The outer body of a mains-powered lab shaker, with its control panel. It bears no platform load. Origin on the bench under the centre; x right, y back, z up.

- Stands on M4 pillars, tops at z 68, at (±171, ±120.5).
- A steel cover, 292 x 282 and 1.5 thick, has pillars of its own inside, at (±134.5, ±125); its lower edge is at z 74.5.
- Two 13 mm posts rise at (0, ±149.4). Their O-rings need a 14 mm bore from z 68 to 73.
- Rear sockets at y 174.5: mains, flange 50 x 36, at x −120, z 48.5; serial, 35 x 17, at x 45, z 44.
- Snap-in mains switch on the left, cut-out 22 x 19.4.
- In front: two encoders with 7 mm bushes and 31.5 mm knobs, two readouts with a 44 x 14.5 view, and their circuit board.

Drips from above must stay out (IP21). It is wiped with ethanol. Footprint limit 420 x 460. 3,000 a year.

Panel, seals, kerbs and screw seats in one skin call for a moulding, and mains inside calls for flame-retardant ABS. Walls are 3 mm with 1° of draft.

The panel slopes at 30°, so its window recess, arrows and collars are drawn along the mould's pull. The board's bosses follow the pull on their upper flank, and their pilot holes, square to the panel, are drilled afterwards. The rear notches are open to the rim. Only the switch's opening and the underside of its hood need a side core.

Water decides the rest:
- A 5 mm kerb stands round the opening, inside the cover's edge and 4.5 mm above it.
- Sleeves 7 mm deep give the O-rings their bore, with a lead-in on top.
- Collars 3 mm high ring the encoder bushes under the knobs.
- Weirs 3 mm high lead run-off past the rear sockets.
- A hood stands out 4.5 mm over the switch.

The screws sit in wells that end on the pillars. Outside, it measures 364.5 x 410 mm.

The part in CadQuery (millimetres):

```python
"""Housing."""

import math
import cadquery as cq


def corners(x, y):
    return [(i * x, j * y) for j in (-1, 1) for i in (-1, 1)]


def tan(degrees):
    return math.tan(math.radians(degrees))


HALF_W, FRONT_Y, REAR_Y, CORNER_R = 180, -217, 180, 14
RIM_Z, DECK_Z, WALL, DRAFT, EDGE_R = 18, 74, 3, 1, 1.5
CREASE_Y, CREASE_R, SLOPE = -167, 16, 30
BOW_X, BOW_Y, BOW_R, BOW_BLEND = -87, -230, 285, 20
LOBE_Y, LOBE_R, LOBE_BLEND = -208.5, 18.5, 4
INNER_R = 0.8  # under the edge of the deck
OPENING_W, OPENING_D, KERB_T, KERB_H = 280, 268, 3, 5  # under the cover
WELLS, WELL_D, WELL_BOSS_D, WELL_FLOOR = corners(171, 120.5), 8.5, 12.5, 2.5
DIMPLE_X, DIMPLE_D = 9.5, 3
WELL_HOLE = 4.8  # with play for the moulding's shrinkage
POST_HOLE, SLEEVE_D, SLEEVE_H, SLEEVE_LEAD = 14, 17.6, 7, 0.8
WEIR_Y, WEIR_T, WEIR_H, WEIR_OVER = 175, 2, 3, 10  # weirs lead spills past the rear sockets
HOOD_Y, HOOD_Z, HOOD_W, HOOD_H, HOOD_OUT, HOOD_T = -148, 69.5, 37, 14, 4.5, 2.5
SWITCH_SEAT_X, SWITCH_Z, SWITCH_CUT = -178.5, 53, (22, 19.4)  # under the hood
PANEL = cq.Plane((0, CREASE_Y, DECK_Z), (1, 0, 0), (0, -tan(SLOPE), 1))
KNOBS = [(70, -48), (130, -48)]
COLLAR_D, COLLAR_H, COLLAR_HOLE = 14.4, 3, 10  # under each knob, to keep run-off from the encoder
ARROW_Y, ARROW_L, ARROW_W, ARROW_GAP = -25.5, 7, 5, 4.5
WINDOW_AT, WINDOW_W, WINDOW_H, WINDOW_T, WINDOW_GAP = (-91, -31.5), 107, 21, 1.5, 0.9
READOUTS, VIEW = [(WINDOW_AT[0] + side * 27, WINDOW_AT[1]) for side in (-1, 1)], (44, 14.5)
BOSSES = [(-150, -31.5), (-30, -31.5), (50, -42), (100, -22), (150, -42)]  # for the control board
BOSS_D, BOSS_H, PILOT_D, PILOT_DEEP = 4.4, 7, 1.7, 7
FOOT_H = 20
BASE_T = 3
FLOOR_Z = FOOT_H + BASE_T
INLET_AT = (-120, 48.5)
INLET_ROOM = (48, 32)
PORT_AT, PORT_CUT = (45, 44), (35, 17)  # nine-pin D-sub
SHORT_PILLAR = 45
PLATE = 320
PLATE_T = 4
CARRIER_T = 2
CARRIER_PLAY = 0.6
CARRIER_D = PLATE - 2 * (PLATE_T + CARRIER_PLAY)
BALL_W = 8
POST_Y = CARRIER_D / 2 - CARRIER_T - BALL_W / 2


def level(z):
    return cq.Workplane("XY", origin=(0, 0, z))


def rounded_rect(width, height, r):
    return cq.Sketch().rect(width, height).vertices().fillet(r).reset()


def cones(points, z, low_r, high_r, height):
    """Upright cones that stand at height z."""
    cone = cq.Solid.makeCone(low_r, high_r, height)
    return level(z).pushPoints(points).eachpoint(lambda loc: cone.moved(loc), True)


def pull(profile, height):
    """The profile's wires drawn out along the mould's pull."""
    return cq.Workplane("XY").newObject(
        [cq.Solid.extrudeLinear(wire, [], cq.Vector(0, 0, height)) for wire in profile.vals()]
    )


def plan(inset):
    """The housing's outline at its rim."""
    bow_end = BOW_X + math.sqrt(BOW_R**2 - (BOW_Y + BOW_R - FRONT_Y) ** 2)
    bow_side = BOW_Y + BOW_R - math.sqrt(BOW_R**2 - (HALF_W + BOW_X) ** 2)
    outline = (
        cq.Sketch()
        .segment((bow_end, FRONT_Y), (HALF_W, FRONT_Y))
        .segment((HALF_W, FRONT_Y), (HALF_W, REAR_Y))
        .segment((HALF_W, REAR_Y), (-HALF_W, REAR_Y))
        .segment((-HALF_W, REAR_Y), (-HALF_W, bow_side))
        .arc((-HALF_W, bow_side), (BOW_X, BOW_Y), (bow_end, FRONT_Y))
        .assemble()
        .push([(x, LOBE_Y) for x, _ in KNOBS])
        .circle(LOBE_R)
        .reset()
        .clean()
        .vertices(cq.selectors.BoxSelector((0, FRONT_Y - 0.01, -1), (HALF_W - 1, FRONT_Y + 0.01, 1)))
        .fillet(LOBE_BLEND)
        .reset()
        .vertices(cq.selectors.NearestToPointSelector((bow_end, FRONT_Y, 0)))
        .fillet(BOW_BLEND)
        .reset()
        .vertices("<X or >X")
        .fillet(CORNER_R)
        .reset()
    )
    wire = outline.wires().val()
    return wire.offset2D(-inset)[0] if inset else wire


def shell_body(inset):
    """The housing's outer form, or what lies so far inside it."""
    crease, top, run = CREASE_Y + inset * tan(SLOPE / 2), DECK_Z - inset, 80
    profile = (
        cq.Workplane("YZ", origin=(-HALF_W - 5, 0, 0))
        .polyline([(crease - run, 0), (REAR_Y + 5, 0), (REAR_Y + 5, top), (crease, top), (crease - run, top - run * tan(SLOPE))])
        .close()
        .extrude(2 * (HALF_W + 5))
        .edges(cq.selectors.NearestToPointSelector((0, crease, top)))
        .fillet(CREASE_R - inset)
    )
    body = (
        cq.Workplane("XY")
        .add(plan(inset))
        .toPending()
        .extrude(DECK_Z - RIM_Z + 2, taper=DRAFT)
        .translate((0, 0, RIM_Z))
        .intersect(profile)
    )
    roof = [edge for face in body.faces().vals() if face.normalAt().z > 0.5 for edge in face.Edges()]
    rim = [edge for edge in roof if sum(edge.isSame(other) for other in roof) == 1]
    return body.newObject(rim).fillet(INNER_R if inset else EDGE_R)


def notch(at, cut):
    """An opening in the rear wall round a socket, open to the rim."""
    (x, z), half, top = at, cut[0] / 2 + 3, cut[1] / 2 + 3
    foot = half + (z + top - RIM_Z + 1) * tan(3)
    return (
        cq.Workplane("XZ", origin=(0, REAR_Y, 0))
        .polyline([(x - foot, RIM_Z - 1), (x + foot, RIM_Z - 1), (x + half, z + top), (x - half, z + top)])
        .close()
        .extrude(WALL + 2)
        .edges("|Y")
        .edges(">Z")
        .fillet(2)
    )


def make_boss():
    """A boss for the control board: its hole is drilled square to the panel, and its upper flank follows the mould's pull."""
    high = BOSS_H + 0.5
    run = high * tan(SLOPE) + 0.5
    return (
        cq.Workplane("XY")
        .slot2D(0.4 + BOSS_D, BOSS_D, 90)
        .workplane(offset=high)
        .center(0, run / 2 - 0.2)
        .slot2D(run + BOSS_D + 0.16, BOSS_D + 0.16, 90)
        .loft()
    )


def make_collar():
    """The collar round an encoder's bush: it rises along the mould's pull, and ends parallel to the panel."""
    face = cq.Plane((0, 0, 0), PANEL.xDir, PANEL.zDir)
    slab = cq.Workplane(face).workplane(offset=-1).rect(3 * COLLAR_D, 3 * COLLAR_D).extrude(COLLAR_H + 1)
    return cones([(0, 0)], -3 * WALL, COLLAR_D / 2 + 0.2, COLLAR_D / 2 - 0.2, 6 * WALL).intersect(slab)


def make_hood():
    """The drip hood over the mains switch."""
    root, tip = 1.5 - HALF_W, -HALF_W - HOOD_OUT
    hollow = (
        cq.Workplane("ZY", origin=(root, HOOD_Y, HOOD_Z - HOOD_T - HOOD_H))
        .rect(2 * HOOD_H, HOOD_W - 2 * HOOD_T)
        .workplane(offset=root - tip)
        .rect(2 * HOOD_H + 0.4, HOOD_W - 2 * HOOD_T + 0.4)
        .loft()
    )
    side = (
        cq.Workplane("XZ")
        .polyline([(root, HOOD_Z - HOOD_H), (root, HOOD_Z), (tip, HOOD_Z), (tip, HOOD_Z - HOOD_T - 1)])
        .close()
        .extrude(-FRONT_Y)
    )
    return (
        cq.Workplane("ZY", origin=(root, HOOD_Y, HOOD_Z - HOOD_H))
        .placeSketch(rounded_rect(2 * HOOD_H, HOOD_W, 2))
        .extrude(root - tip, taper=2)
        .cut(hollow)
        .intersect(side)
    )


inside, seat = DECK_Z - WALL, FLOOR_Z + SHORT_PILLAR
housing = shell_body(0).cut(shell_body(WALL))

# a kerb keeps spills out of the opening
kerb = rounded_rect(OPENING_W + 2 * KERB_T + 0.4, OPENING_D + 2 * KERB_T + 0.4, 6 + KERB_T)
opening = rounded_rect(OPENING_W + 0.4, OPENING_D + 0.4, 6)
housing = housing.union(level(DECK_Z).placeSketch(kerb).extrude(KERB_H, taper=DRAFT))
housing = housing.cut(level(inside).placeSketch(opening).extrude(WALL + KERB_H, taper=DRAFT))

housing = (
    housing.union(cones(WELLS, seat, WELL_BOSS_D / 2, WELL_BOSS_D / 2 + 0.1, inside - seat + 1))
    .cut(level(seat).pushPoints(WELLS).circle(WELL_HOLE / 2).extrude(WELL_FLOOR))
    .cut(cones(WELLS, seat + WELL_FLOOR, WELL_D / 2 - 0.1, WELL_D / 2, DECK_Z - seat - WELL_FLOOR))
)

posts = [(0, -POST_Y), (0, POST_Y)]
housing = (
    housing.union(cones(posts, DECK_Z - SLEEVE_H, SLEEVE_D / 2 - 0.1, SLEEVE_D / 2, SLEEVE_H))
    .cut(level(DECK_Z - SLEEVE_H).pushPoints(posts).circle(POST_HOLE / 2).extrude(SLEEVE_H))
    .cut(cones(posts, DECK_Z - SLEEVE_LEAD, POST_HOLE / 2, POST_HOLE / 2 + SLEEVE_LEAD * tan(30), SLEEVE_LEAD))
    .cut(level(DECK_Z - 0.5).center(DIMPLE_X, -POST_Y).circle(DIMPLE_D / 2).extrude(0.5))
)

housing = housing.cut(notch(INLET_AT, INLET_ROOM)).cut(notch(PORT_AT, PORT_CUT))
for (x, _), (wide, _) in ((INLET_AT, INLET_ROOM), (PORT_AT, PORT_CUT)):
    weir = level(DECK_Z).center(x, WEIR_Y).slot2D(wide + 2 * WEIR_OVER, WEIR_T).extrude(WEIR_H, taper=2)
    housing = housing.union(weir)

# the window's recess and the arrows are sunk along the mould's pull
lean = WINDOW_T * tan(SLOPE)
recess = (
    cq.Workplane(PANEL)
    .workplane(offset=-WINDOW_T)
    .center(WINDOW_AT[0], WINDOW_AT[1] - lean / 2)
    .rect(WINDOW_W + 2 * WINDOW_GAP, WINDOW_H + 2 * WINDOW_GAP + lean)
)
housing = housing.cut(pull(recess, WALL))
for x, side in ((x, side) for x, _ in KNOBS for side in (-1, 1)):
    root = x + side * ARROW_GAP / 2
    arrow = (
        cq.Workplane(PANEL)
        .workplane(offset=-0.3)
        .polyline([(root, ARROW_Y + side * ARROW_W / 2), (root, ARROW_Y - side * ARROW_W / 2), (root + side * ARROW_L, ARROW_Y)])
        .close()
    )
    housing = housing.cut(pull(arrow, 1))
views = cq.Workplane(PANEL).workplane(offset=-WINDOW_T).pushPoints(READOUTS).rect(*VIEW)
housing = housing.cut(pull(views, -WALL))

for x, y in KNOBS:
    at = PANEL.toWorldCoords((x, y, 0))
    bore = cones([(0, 0)], -2.5 * WALL, COLLAR_HOLE / 2 + 0.2, COLLAR_HOLE / 2 - 0.2, 5 * WALL)
    housing = housing.union(make_collar().translate(at)).cut(bore.translate(at))

boss = make_boss().val()
pilot = cq.Solid.makeCylinder(PILOT_D / 2, PILOT_DEEP)
for x, y in BOSSES:
    place = cq.Location(PANEL) * cq.Location(cq.Vector(x, y, -WALL - BOSS_H))
    housing = housing.union(cq.Workplane(obj=boss.moved(place))).cut(cq.Workplane(obj=pilot.moved(place)))

housing = housing.union(make_hood())
switch = cq.Workplane("YZ", origin=(SWITCH_SEAT_X, HOOD_Y, SWITCH_Z))
housing = housing.cut(switch.placeSketch(rounded_rect(SWITCH_CUT[0] + 4, SWITCH_CUT[1] + 3.6, 1.5)).extrude(-2))
switch = cq.Workplane("YZ", origin=(SWITCH_SEAT_X, HOOD_Y, SWITCH_Z))
housing = housing.cut(switch.rect(*SWITCH_CUT).extrude(WALL, taper=DRAFT))

result = housing
```
